Exchangeable nose of an unmanned aircraft. It carries a camera turret and is swapped in the field.

- Datum: the joint face, the middle plane and the turret's mounting plane.
- Body at the joint: 186 mm wide, from 56 mm below the mounting plane to 126 mm above it.
- Turret: axis 85 mm ahead, flange 134 mm across and 3 mm thick below the plane, four M3 on a 118 mm circle, at 45° to the middle plane. Its housing, 96 mm across, stands 34 mm up.
- The joint frame has bushes for 6 mm pins at ±72 mm, 52 mm up, and passes M4 thumb screws at ±52 mm, 78 mm up.
- A 20 × 11 mm plug mates on the middle plane, 50 mm up.
- Two screw heads stand 3 mm proud of the frame at ±28 mm, level with the mounting plane.
- Some payloads add a side bracket, held by 2.9 mm tapping screws 70 and 95 mm ahead, 77 mm up.
- Load: 1.45 kg at 4.6 g = 65 N.
- 60 a year.

Smooth outside, with seats, bosses and a well inside: sintered PA12 makes that in one piece, and 60 a year wouldn't repay a mould.

The shell is 1.2 mm thick and 245 mm long. The rear wall is 3 mm, since it takes the joint. The turret's flange sits in a 136 mm well under a 3.5 mm deck with a 98 mm opening. Four bosses take M3 inserts.

The payload's moment is 65 N × 85 mm = 5.5 N m. The thumb screws are about 130 mm above the joint's lower edge, so they pull with 21 N each. The pins carry the weight, so the nose hangs there while the screws are turned. Pins and screw inserts sit in 12 mm bosses, 14 mm deep.

Two 72 × 44 mm windows in the rear wall save mass; the lower one also clears the frame's screw heads. Each side has two sunk screw holes for the bracket, shut by screws when unused.

The part in CadQuery (millimetres):

```python
"""Nose. The exchangeable payload nose, with a well for the turret.

x runs to the right, y forward and z up, from the aircraft's origin: the joint face is y = 2080, the middle plane x = 0 and the turret's mounting plane z = 770.
"""

import math
import cadquery as cq

SIDES = (1, -1)  # right, left
SIGNAL_SUB = (20, 11, 14, 6)
POD = ((1030, 738, 792, 27, 2), (1150, 735, 798, 32, 2.1), (1290, 727, 818, 54, 2.3), (1420, 719, 841, 77, 2.6), (1560, 714, 876, 91, 2.9), (1700, 712, 893, 95, 3), (1900, 712, 898, 95, 3), (2330, 712, 898, 95, 2.4))
DOME_Y, NOSE_TIP_Y, NOSE_TIP_Z = 1950, 2325, 812
NOSE_Y = 2080
SHELL = 1.2
RADIO_Z = 770
NOSE_PIN, NOSE_SCREW, NOSE_PLUG_Z = (72, 822), (52, 848), 820  # (x, z)
NOSE_PIN_D = 6
NOSE_PIN_IN = 14
BLANK_SCREWS = ((2150, 847), (2175, 847))  # (y, z) of the screws that shut the fixing holes for a payload bracket
TURRET_Y = 2165
TURRET_Z = 770
TURRET_PAD = 136
TURRET_CIRCLE = 118


def pair(x, *rest):
    return [(x, *rest), (-x, *rest)]


def pod_row(y, inset=0, rows=POD):
    """Bottom, top, half width and fullness at y, on curves through the rows that never overshoot them."""
    k = min(max(sum(r[0] <= y for r in rows) - 1, 0), len(rows) - 2)
    rates = [[(v - u) / (b[0] - a[0]) for u, v in zip(a, b)] for a, b in zip(rows, rows[1:])]
    slopes = [rates[0], *([2 * p * q / (p + q) if p * q > 0 else 0 for p, q in zip(a, b)] for a, b in zip(rates, rates[1:])), rates[-1]]
    h = rows[k + 1][0] - rows[k][0]
    t = (y - rows[k][0]) / h
    _, z0, z1, half, full = ((1 + 2 * t) * (1 - t) ** 2 * a + t * (1 - t) ** 2 * h * p + t * t * (3 - 2 * t) * b + t * t * (t - 1) * h * q for a, b, p, q in zip(rows[k], rows[k + 1], slopes[k], slopes[k + 1]))
    dome = (1 - (max(y - DOME_Y, 0) / (NOSE_TIP_Y - inset - DOME_Y)) ** 3) ** (1 / 2.2)
    return NOSE_TIP_Z + (z0 + inset - NOSE_TIP_Z) * dome, NOSE_TIP_Z + (z1 - inset - NOSE_TIP_Z) * dome, (half - inset) * dome, full


def pod_curve(y, side, inset=0):
    """One side of the section at y, from keel to spine, with draft from the middle plane."""
    z0, z1, half, full = pod_row(y, inset)
    lean, turns = 0.026 * half, [k * math.pi / 400 for k in range(401)]
    rise = [math.sin(t) ** (2 / full) if 0 < k < 400 else 0 for k, t in enumerate(turns)]
    fine = [cq.Vector(side * half * r, y, (z0 + z1) / 2 - ((z1 - z0) / 2 - lean * r) * math.copysign(abs(math.cos(t)) ** (2 / full), math.cos(t))) for t, r in zip(turns, rise)]
    run = [0]
    for a, b in zip(fine, fine[1:]):
        run.append(run[-1] + (b - a).Length)
    points = [fine[0]]
    for k in range(1, 12):
        s = run[-1] * k / 12
        i = sum(r <= s for r in run) - 1
        points.append(fine[i] + (fine[i + 1] - fine[i]) * ((s - run[i]) / (run[i + 1] - run[i])))
    points.append(fine[-1])
    ways = [cq.Vector(sign * side * half, 0, lean).normalized() * (run[-1] / 12) for sign in SIDES]
    return cq.Edge.makeSpline(points, tangents=ways, parameters=list(range(13)), scale=False)


def pod_section(y, inset=0):
    return cq.Wire.assembleEdges([pod_curve(y, side, inset) for side in SIDES])


def steps(y0, y1, count):
    return [y0 + (y1 - y0) * k / count for k in range(count + 1)]


def nose_body(y0, inset=0):
    sections = [pod_section(y0 + (NOSE_TIP_Y - inset - y0) * math.sin(math.radians(a)), inset) for a in steps(0, 87, 16)]
    return cq.Workplane(obj=cq.Solid.makeLoft(sections))


def blank_seat(y, z):
    """The seat of a screw whose head is sunk 1.5 to 2 mm into the nose's right side."""
    z0, z1, half, full = pod_row(y)
    return round(half * (1 - abs((2 * z - z0 - z1) / (z1 - z0)) ** full) ** (1 / full) - 2), y, z


BLANK_SEATS = [seat for y, z in BLANK_SCREWS for seat in pair(*blank_seat(y, z))]


def seat_rods(diameter, start, end):
    """Rods on the axes of the blank screws, from start to end, measured outward from the seats."""
    rods = []
    for x, y, z in BLANK_SEATS:
        side = math.copysign(1, x)
        rods.append(cq.Solid.makeCylinder(diameter / 2, end - start, cq.Vector(x + side * start, y, z), cq.Vector(side, 0, 0)))
    return cq.Workplane(obj=cq.Compound.makeCompound(rods))


def turret_rod(diameter, start, end):
    """An upright rod on the turret's axis."""
    return cq.Workplane("XY", origin=(0, TURRET_Y, start)).circle(diameter / 2).extrude(end - start)


def turret_screw_rods(diameter, start, end):
    """Upright rods on the turret's screw circle."""
    return (
        cq.Workplane("XY", origin=(0, TURRET_Y, start))
        .polarArray(TURRET_CIRCLE / 2, 45, 360, 4)
        .circle(diameter / 2)
        .extrude(end - start)
    )


def joint_rods(points, diameter, start, end):
    """Rods along y at the (x, z) points, measured forward from the joint face."""
    return (
        cq.Workplane("XZ", origin=(0, NOSE_Y + start, 0))
        .pushPoints(points)
        .circle(diameter / 2)
        .extrude(start - end)
    )


floor = TURRET_Z + 3.5
cavity = (
    nose_body(NOSE_Y + 3, SHELL)
    .cut(turret_rod(TURRET_PAD + 2 * SHELL, 690, floor))
    .cut(seat_rods(9, -12, 8))
)

pins, screws = pair(*NOSE_PIN), pair(*NOSE_SCREW)
windows = (
    cq.Workplane("XZ", origin=(0, NOSE_Y, 0))
    .pushPoints([(0, RADIO_Z), (0, 855)])
    .rect(72, 44)
    .extrude(5, both=True)
    .edges("|Y")
    .fillet(12)
)
plug = (
    cq.Workplane("XZ", origin=(0, NOSE_Y, 0))
    .center(0, NOSE_PLUG_Z)
    .rect(SIGNAL_SUB[0] + 0.2, SIGNAL_SUB[1] + 0.2)
    .extrude(5, both=True)
)

result = (
    nose_body(NOSE_Y)
    .cut(cavity)
    .cut(turret_rod(TURRET_PAD, 690, TURRET_Z))
    .cut(turret_rod(98, 700, floor + 1))
    .union(turret_screw_rods(11, TURRET_Z, TURRET_Z + 7))
    .cut(turret_screw_rods(4, 700, TURRET_Z + 8))
    .union(joint_rods(pins + screws, 12, 1, NOSE_PIN_IN))
    .cut(joint_rods(pins, NOSE_PIN_D + 0.1, -1, NOSE_PIN_IN + 1))
    .cut(joint_rods(screws, 5, -1, NOSE_PIN_IN + 1))
    .cut(seat_rods(2.3, -13, 0))
    .cut(seat_rods(6, 0, 8))
    .cut(windows)
    .cut(plug)
)
```
